- Needed: 3,000 a year, for the belly of a spraying drone. It keeps rain and mist off a power board and lets cooling air in at the nose.
- Datum: arm plane z = 0, body centre, nose toward -y.
- Rim at z = 0 through (±55, -125), (±120, -60), (±120, 60), (±68, 112); an upper shell sits on it, with screw posts ending at (±108, ±16, 14).
- Frame plate: underside at z = -20. Four leg fittings press up at z = -22, with M3 screws in 6 mm sleeves at (±83.5, ±48), (±100.5, ±30.5) and (±100.5, ±65.5). Landing puts 780 N into each leg.
- Nuts of 6.3 mm protrude under the plate at (±86.3, ±60.8).
- Board and screws reach z = -44.
- Air intake: a 98 x 40 mm grille centred at z = -27, with hooks 8 mm high reaching ±44.5 mm.
- Cable grommets for 30 mm holes in a 2 mm wall at (0, 70) and (42, 70).
- Hose tees: screws at (±80, 0), seats at z = -43.
- Four 32 mm collar seats on the diagonals, 126 mm out.
- A battery is lifted out below: stay above z = -54.

Landing loads must pass from the legs to the frame without crushing plastic. The skin therefore steps up into a bay on each side, where it is 2 mm thick and just fills the gap between plate and leg fittings. Holes of 6.2 mm let the sleeves carry the screws' grip, and 7.5 mm holes clear the nuts.

I mould it in ASA for sun and rain, with 2 mm walls and 2° of draft. The belly lies at z = -52, which leaves 6 mm under the board's screws.

In the nose a recess holds the grille. Behind it are three windows of 26 x 30 mm, which one slide forms. Notches in the outer two take the hooks.

The shell screws enter from below through hollow posts, 10.6 mm outside and 7.4 mm inside at their roots, so no head shows on top. Two more posts in the side bays carry the hose tees. A thin lip inside the rim centres the upper shell, and the collar seats lean 4° where the mould closes on itself.

The part in CadQuery (millimetres):

```python
"""Lower shell."""

from math import cos, radians, sin, tan
import cadquery as cq

ARM_Z = 395  # arm plane above the floor
LEG_SPLAY, LEG_Y = 17, 48
SKID_X = 215
SKID_Z = 18
TAPPING_CLEAR, TAPPING_PILOT = 3.3, 2.3
SHUT_OFF = 4  # degrees; lean of the collar seats' flanks and ends, where the halves of the mould close on each other
WALL, DRAFT, BODY_EDGE = 2, 2, 8
INSIDE_R = WALL / 2  # in the shells' corners; their other side is rounded with one wall more
BODY_PLAN = [(55, -125), (120, -60), (120, 60), (68, 112)]
COLLAR_R, COLLAR_HOLE = 126, 32
BELLY = -52
CLAMP_R = 86
CLAMP_H = 17
CLAMP_BOLT = 18
LOWER_PLATE_T = 3
LEDGE = -CLAMP_H - LOWER_PLATE_T - WALL
LEG_BAYS, INTAKE_BAY = [((side * 114, 0), 80, 148, LEDGE) for side in (1, -1)], ((0, -138.2), 100, 40, -6)  # middle, width, length, ceiling
SHELL_SCREW, POST_Z = (108, 16), 14
INTAKE_HALF = 44
HOOK_H = 8
GRILLE_AT = (0, -117.5, -27)
GROMMET_Y = 70
GROMMET_HOLE = 30
TAIL_X = 42
TEE_SCREW_X = 80
TEE_Z = -45
LEG_LENGTH = (ARM_Z + LEDGE - SKID_Z) / cos(radians(LEG_SPLAY))
LEG_X = SKID_X - LEG_LENGTH * sin(radians(LEG_SPLAY))
FLANGE_HOLES = [(-23, 0), (-6, 17.5), (-6, -17.5)]
BUSH_D = 6  # carries a flange screw's grip past the shell


def turned(angle, x, y):
    """The point (x, y), turned about the origin."""
    return (x * cos(radians(angle)) - y * sin(radians(angle)), x * sin(radians(angle)) + y * cos(radians(angle)))


def four(x, y):
    return [(x, y), (-x, y), (-x, -y), (x, -y)]


def both_sides(half):
    return half + [(-x, y) for x, y in reversed(half)]


DIAGONALS = (45, 135, 225, 315)
CLAMP_BOLTS = four(CLAMP_BOLT, CLAMP_BOLT) + [(0, 0)]
CLAMP_HOLES = [turned(a, CLAMP_R + x, y) for a in DIAGONALS for x, y in CLAMP_BOLTS]
LEG_HOLES = [(side * (LEG_X + x), side * (end * LEG_Y + y)) for side in (1, -1) for end in (1, -1) for x, y in FLANGE_HOLES]


def outline(plane, points, inset):
    """A polygon on a plane, set in."""
    return plane.polyline(points).close().offset2D(-inset, "intersection")


def pins(z, d, length, draft, points):
    """Drafted bosses or cores that stand on a level and narrow away from it."""
    return cq.Workplane(origin=(0, 0, z)).pushPoints(points).circle(d / 2).extrude(length, taper=draft)


def seam(body, tool):
    """A filter for the edges along which the skins of two bodies meet."""
    skins = [cq.Compound.makeCompound(solid.shells().vals()) for solid in (body, tool)]

    def on_both(edge):
        middle = cq.Vertex.makeVertex(*edge.positionAt(0.5).toTuple())
        return all(middle.distance(skin) < 0.01 for skin in skins)

    return on_both


def bay(middle, width, length, ceiling, inset):
    """A hollow in the belly's edge, open downward."""
    height = ceiling - BELLY + 4
    grow = 2 * (inset + height * tan(radians(DRAFT)))
    panel = cq.Sketch().rect(width + grow, length + grow).vertices().fillet(3 + inset).reset()
    return (
        cq.Workplane(origin=(*middle, BELLY - 4))
        .placeSketch(panel)
        .extrude(height + inset, taper=DRAFT)
        .faces(">Z")
        .edges()
        .fillet(INSIDE_R + inset)
    )


def body_skin(inset):
    """The lower half of the body as one solid, or the room inside it."""
    lead = 20
    flank = [(-150, 22), (-150, BELLY), (95, BELLY), (140, 6), (140, 22)]
    front = [(68, BELLY), (150, -7), (150, 22)]
    plans = [
        outline(cq.Workplane(origin=(0, 0, z)), both_sides(BODY_PLAN), BODY_EDGE - z * tan(radians(DRAFT))).val()
        for z in (lead, lead - 80)
    ]
    core = (
        cq.Workplane(obj=cq.Solid.makeLoft(plans, True))
        .intersect(outline(cq.Workplane("YZ"), flank, BODY_EDGE).extrude(150, both=True))
        .intersect(outline(cq.Workplane("XZ"), both_sides(front), BODY_EDGE).extrude(150, both=True))
        .solids()
    )
    skin = core.shell(BODY_EDGE - inset).solids().val().outerShell()
    body = cq.Workplane(obj=cq.Solid.makeSolid(skin))
    body = body.cut(cq.Workplane().box(300, 300, 50, centered=(True, True, False)))
    for sizes in (*LEG_BAYS, INTAKE_BAY):
        hollow = bay(*sizes, inset)
        body = body.cut(hollow).edges().filter(seam(body, hollow)).fillet(INSIDE_R + WALL - inset)
    return body


def rim(inset):
    """The body's plan at the rim, set in, with rounded corners."""
    wire = outline(cq.Workplane(), both_sides(BODY_PLAN), inset).val()
    return cq.Sketch().face(wire).vertices().fillet(BODY_EDGE - inset).reset()


def collar_notch():
    """A collar's seat in the lower rim. Flanks and ends lean, so that the mould's halves close on them without rubbing."""
    r, lip, lean = COLLAR_HOLE / 2, 2, tan(radians(SHUT_OFF))
    x, z = turned(SHUT_OFF, r, 0)
    top = x + (z + lip) * lean
    ends = both_sides([(6 + z * lean, z) for z in (lip, -r - 1)])
    return (
        cq.Workplane("YZ")
        .moveTo(x, -z)
        .lineTo(top, lip)
        .lineTo(-top, lip)
        .lineTo(-x, -z)
        .threePointArc((0, -r), (x, -z))
        .close()
        .extrude(8, both=True)
        .intersect(cq.Workplane("XZ").polyline(ends).close().extrude(50, both=True))
    )


def intake_windows():
    """Three windows; the notches in the outer ones hold the grille's hooks up and down."""
    plane = cq.Workplane("XZ", origin=GRILLE_AT)
    windows = plane.rarray(INTAKE_HALF - 16, 1, 3, 1).rect(26, 30).extrude(4, both=True).edges("|Y").fillet(2)
    notches = (
        cq.Workplane("XZ", origin=GRILLE_AT)
        .rarray(2 * INTAKE_HALF - 6, 1, 2, 1)
        .rect(6, HOOK_H + 0.5)
        .extrude(4, both=True)
    )
    return windows.union(notches)


tees = [(TEE_SCREW_X, 0), (-TEE_SCREW_X, 0)]
lip = (
    cq.Workplane()
    .placeSketch(rim(1.05))
    .extrude(1.5, taper=4)
    .cut(cq.Workplane().placeSketch(rim(1.95)).extrude(2))
)
part = body_skin(0).cut(body_skin(WALL)).union(lip)

posts = pins(LEDGE + 1, 10.6, POST_Z - LEDGE - 1, 1, four(*SHELL_SCREW))
part = part.union(posts).edges().filter(seam(part, posts)).fillet(INSIDE_R)
part = part.cut(pins(LEDGE, 7.4, POST_Z - LEDGE - WALL, 1, four(*SHELL_SCREW)))
part = part.cut(pins(POST_Z, TAPPING_CLEAR, -WALL, 0, four(*SHELL_SCREW)))

bosses = pins(LEDGE + 1, 6.6, TEE_Z + 1 - LEDGE, 0.8, tees)
part = part.union(bosses).edges().filter(seam(part, bosses)).fillet(INSIDE_R)
part = part.cut(pins(TEE_Z + 2, TAPPING_PILOT + 0.15, LEDGE - TEE_Z - 2, 0.5, tees))

part = part.cut(pins(LEDGE, BUSH_D + 0.2, WALL, 0, LEG_HOLES))
part = part.cut(pins(LEDGE, 7.5, WALL, 0, [p for p in CLAMP_HOLES if abs(p[0]) > 74]))
part = part.cut(intake_windows())
part = part.cut(pins(BELLY, GROMMET_HOLE, WALL, 0, [(0, GROMMET_Y), (TAIL_X, GROMMET_Y)]))
for angle in DIAGONALS:
    part = part.cut(collar_notch().translate((COLLAR_R, 0, 0)).rotate((0, 0, 0), (0, 0, 1), angle))

result = part
```
